Please design the rotating half of the front seal on a boring spindle. It also transmits the bearing clamp force. Measure z forward from the front bearing's inner ring, whose face spans 60 to 67.8 mm in diameter.

- Spindle: journal 60.003 mm; shoulder at z = 25 with a 1 mm root radius; nose 95 mm in diameter.
- Fixed cap: bore 67.6 up to z = 12, a drained gutter of 82 from 12 to 16, bore 75.6 from 16 to 18, then bore 95.6 to its front face at 21.

A narrow bearing pair can bring your part 0.4 mm closer to the cap. The spindle turns at 4,000 rpm amid coolant and fine chips, and its nose must run true within 0.004 mm. Nothing may rub. Yearly need: 40.

Since nothing may rub, the seal is a stepped labyrinth. I turn the ring from C45 tube with diameters of 67, 75 and 95 mm, which leave 0.3 mm radially in the cap's three bores. The steps start at z = 13 and 19. Each stands 1 mm from the cap's face, and still 0.6 mm with the narrowest bearings.

The largest step runs from 19 to 25. It closes the cap's mouth and throws liquid outward; what gets past meets the gutter.

The ring is 25 mm long and fills the space between bearing and shoulder. Any wedge in it would tilt the bearing, so both end faces are ground and lapped, the front one within 0.002 mm of its place. The bore is 60.04 mm and slides on. Its front chamfer is 1.5 mm, which clears the spindle's 1 mm root radius.

The model, in build123d:

```python
"""Front slinger. z = 0 on the front inner ring."""

from build123d import *

EDGE = 0.5  # broken edge
LEAD = 1  # lead-in
SLIP = 0.04  # play of the sliding fit, added to the bore
FRONT_BEARING = (60, 85, 13, 1, 7.9, 23)  # 71912: bore, outside, width, corner, ball diameter, number of balls
FRONT_BORE, FRONT_OD, FRONT_W = FRONT_BEARING[:3]
FRONT_SLINGER = ((67, 13), (75, 19), (95, 25))  # labyrinth steps: diameter, end


def half_section(*corners):
    """Half the section of a turned piece. A corner is (diameter, z); a third value chamfers it or, if negative, rounds it."""
    with BuildSketch(Plane.XZ) as section:
        Polygon(*[(d / 2, z) for d, z, *_ in corners], align=None)
        for d, z, size in (corner for corner in corners if len(corner) == 3):
            corner = section.vertices().sort_by_distance((d / 2, z, 0))[0]
            chamfer(corner, size) if size > 0 else fillet(corner, -size)
    return section.sketch


(hub, hub_end), (step, step_end), (disc, end) = FRONT_SLINGER
with BuildPart() as slinger:
    revolve(half_section(
        (FRONT_BORE + SLIP, 0, EDGE), (hub, 0, EDGE), (hub, hub_end), (step, hub_end), (step, step_end), (disc, step_end),
        (disc, end, EDGE), (FRONT_BORE + SLIP, end, LEAD + EDGE)), Axis.Z)

result = slinger.part
```
